- The moving iron of a trip solenoid; each breaker has two, so 600,000 a year.
- Datum: the closed end of the plastic tube it slides in, bore 5.25 mm.
- One leg of the steel yoke surrounds the tube from 3 to 4 mm. Flux must enter the plunger there at both ends of its stroke.
- The fixed core's face lies at 12 mm; the plunger rests on the tube's end and moves 3 mm to the core.
- A brass striker pin, 1.5 mm, is fixed in its front face and passes through the core.
- A return spring round the pin, 2.4 mm outside, pushes on that face with up to 3 N at rest and 5 N pulled in.
- Works dry. It must move freely after years at rest.

Pull needs soft iron and as much section as the bore allows. The plunger is a plain slug of low-carbon steel C10C, 5 mm across, which leaves 0.25 mm of play in the tube.

With the core's face at 12 mm and a 3 mm stroke, it is 9 mm long. Pulled in, its rear end stands at 3 mm, just level with the yoke's leg, so the leg still feeds it.

The front face is flat, both to meet the core and to seat the spring. A 1.5 mm hole, 3 mm deep, takes the striker, which is crimped in. At twice its diameter the hole can be sunk in the same heading as the slug, so no drilling is needed. The rear edge has a 0.3 mm chamfer. Zinc plating keeps rust from jamming it.

The part in build123d (millimetres):

```python
"""Plunger. The origin is the centre of its front face, with +z toward the core; the rear end, z = -9, rests on the tube's closed end."""

from build123d import *

PLUNGER_D = 5
PLUNGER_L = 9
STRIKER_D = 1.5
STRIKER_GRIP = 3


def outline(*corners, mode=Mode.ADD):
    """A polygon; a third number rounds that corner."""
    face = Face(Wire.make_polygon([c[:2] for c in corners]))
    for x, z, r in (c for c in corners if len(c) > 2):
        face = face.fillet_2d(r, [face.vertices().sort_by_distance((x, z, 0))[0]])
    add(face if face.normal_at().Z > 0 else -face, mode=mode)


PLUNGER = [(0, -PLUNGER_L), (PLUNGER_D / 2 - 0.3, -PLUNGER_L), (PLUNGER_D / 2, 0.3 - PLUNGER_L), (PLUNGER_D / 2, 0), (STRIKER_D / 2, 0),
           (STRIKER_D / 2, -STRIKER_GRIP), (0, -STRIKER_GRIP)]
profile = PLUNGER

with BuildPart() as part:
    with BuildSketch(Plane.XZ):
        outline(*profile)
    revolve(axis=Axis.Z)

result = part.part
```
